- The carrier of a sliding bumper is a downward-open channel, folded from 10 mm plate and 170 mm wide. Its front leg takes the blow when the bumper reaches its end stop. Two of these pieces, one on each side, must hold that leg upright.
- Datum: the carrier's outer top corner at the front; u runs back, v up.
- Front leg: from v = 0 to -310, its outer face at u = 0. The bend at the top has an outer radius of 34 mm.
- Top of the carrier: at v = 0, running back 760 mm.
- Load: 72 kN toward the rear on the leg at v = -230, shared by both pieces.
- The channel must stay open from below for fitting the bumper's rod, spring and bearings.
- Salt spray, stones.
- 240 a year.

On its own the 10 mm leg would fold back about its bend: 72 kN x 0.23 m = 16.6 kNm on a section only 170 mm wide. A triangular plate over each side of the channel turns that bending into push and pull within the plates.

Each is 6 mm S355, laser-cut. It follows the leg down to its lower edge at 310 mm and runs 340 mm back along the top. Between them it tapers from 340 mm wide to 40, as the bending moment falls toward the blow. The highest stress comes just under the carrier's 10 mm top: 72 kN x 220 mm over two plates 330 mm deep, beside their rounded corner, gives 73 MPa. About 100 mm down, 72 kN x 130 mm over two plates 265 mm deep still gives 67 MPa.

The front top corner is rounded to 34 mm, flush with the carrier's bend. As the plates lie on the sides, the channel stays open from below.

The part in build123d (millimetres):

```python
"""Carrier cheek. Braces the carrier's front leg, which the buffer strikes.

The origin is the brief's datum, but x runs forward: x = -u, y = v.
"""

from build123d import *

WALL_T = 6
END_LOW_Z = 820
CARRIER_LOW_Z = 510


def outline(corners):
    """A sketch through corners (u, v), or (u, v, radius) where one is rounded."""
    with BuildSketch() as sketch:
        Polygon(*[corner[:2] for corner in corners], align=None)
        for u, v, radius in [corner for corner in corners if len(corner) == 3]:
            fillet(sketch.vertices().sort_by_distance((u, v, 0))[0], radius)
    return sketch.sketch


def blank(corners, holes=(), windows=(), datum=(0, 0)):
    """A sketch with holes (u, v, d) and windows (u, v, width, height, radius); datum becomes its origin."""
    with BuildSketch() as sketch:
        add(outline([(u - datum[0], v - datum[1], *radius) for u, v, *radius in corners]))
        for u, v, d in holes:
            with Locations((u - datum[0], v - datum[1])):
                Circle(d / 2, mode=Mode.SUBTRACT)
        for u, v, *size in windows:
            with Locations((u - datum[0], v - datum[1])):
                RectangleRounded(*size, mode=Mode.SUBTRACT)
    return sketch.sketch


def plate(t, corners, holes=(), windows=(), datum=(0, 0)):
    """A flat plate, with z = 0 in the middle of its thickness."""
    with BuildPart() as piece:
        extrude(blank(corners, holes, windows, datum), t / 2, both=True)
    return piece.part


low = CARRIER_LOW_Z - END_LOW_Z

result = plate(WALL_T, [(0, low), (0, 0, 34), (-340, 0), (-340, -30), (-40, low)])
```
